A small motor drives a toy's wheels through a one-start worm of module 0.5, and this is the worm. It sits on the motor's knurled 2 mm shaft, which stands 9.5 mm out of the motor's face, and meets a PA6 wheel with 25 straight teeth, 3 mm wide, whose axis crosses at right angles 8.8 mm from the shaft and 9.5 mm from that face. The motor runs at 7,000 rpm with 1.5 mN m and stalls at 7 mN m, the wheel's clutch slips at 0.03 N m, and the gearbox leaves room from 1.6 to 15.4 mm off the motor's face and 4.3 mm round the axis; 100,000 a year.

The axis distance settles the diameter. The wheel's pitch radius is 6.25 mm and I allow 0.05 mm of play, which leaves 2.5 mm, so the worm's pitch diameter is 5 mm. One start of module 0.5 has a lead of 1.57 mm and a lead angle of 5.7°.

The wheel stands right over the shaft's end, so the worm is 12 mm long and runs on past it. The bore is blind, 7.6 mm deep, and the rest is solid. At 1.97 mm it presses on the 2 mm shaft, with a lead-in at its mouth, and 0.9 mm of wall remains under the thread.

Acetal runs well against the PA6 wheel. Moulding suits the thread: the mould parts along the axis, since the 20° flanks are much steeper than the lead, and a sliding pin forms the bore.

When the clutch slips, the wheel pushes the worm along with 0.03 / 0.00625 = 4.8 N, which the press fit must hold.

The part in build123d (millimetres):

```python
"""Worm. Right-handed, one start; a crest lies on +x over the worm wheel's middle.
z runs along the motor's shaft, away from the motor; z = 0 is the bore's mouth, 2.2 mm off the motor's face."""

import math
from build123d import *

MODULE = 0.5
PRESSURE = 20
BACKLASH = 0.05
PIN_D = 2
PRESS = 0.03
LEAD_IN = 0.3
PRESS_D = PIN_D - PRESS
WHEEL_D = 26
AXLE = (8.5, WHEEL_D / 2)
WORM_X, WORM_D, WORM_L = 1.2, 5, 12
CRAWL_MOTOR_X = -1
MOTOR_SHAFT = 9.5
FLAT = Plane.XY
SIDE = Plane.XZ


def bore(plane, at, d, start, end):
    return Solid.make_cylinder(d / 2, abs(end - start), Plane(plane.from_local_coords((*at, min(start, end))), z_dir=plane.z_dir))


def lead_in(plane, at, d, mouth, end, size=LEAD_IN):
    """The chamfer at the mouth of a hole that runs toward end."""
    way = math.copysign(1, end - mouth)
    return Solid.make_cone(d / 2 + size + 0.1, d / 2 - 0.2, size + 0.3, Plane(plane.from_local_coords((*at, mouth - way * 0.1)), z_dir=plane.z_dir * way))


def worm_bore():
    return bore(FLAT, (0, 0), PRESS_D, 0, CRAWL_MOTOR_X + MOTOR_SHAFT - WORM_X + 0.3).fuse(lead_in(FLAT, (0, 0), PRESS_D, 0, 1))


lead, pitch, slope = math.pi * MODULE, WORM_D / 2, math.tan(math.radians(PRESSURE))
first = (AXLE[0] - WORM_X + lead / 2) % lead - 2 * lead
gap = lambda r: lead / 4 + BACKLASH / 2 + (r - pitch) * slope
root, top = pitch - 1.25 * MODULE, pitch + MODULE + 0.05
with BuildPart() as groove:
    with BuildSketch(SIDE):
        Polygon((root, -gap(root)), (top, -gap(top)), (top, gap(top)), (root, gap(root)), align=None)
    sweep(path=Edge.make_helix(lead, lead, pitch), is_frenet=True)
with BuildPart() as worm:
    Cylinder(pitch + MODULE, WORM_L, rotation=(0, 0, 90), align=(Align.CENTER, Align.CENTER, Align.MIN))
    for turn in range(int(WORM_L / lead) + 3):
        add(Pos(0, 0, first + turn * lead) * groove.part, mode=Mode.SUBTRACT)
    add(worm_bore(), mode=Mode.SUBTRACT)

result = worm.part
```
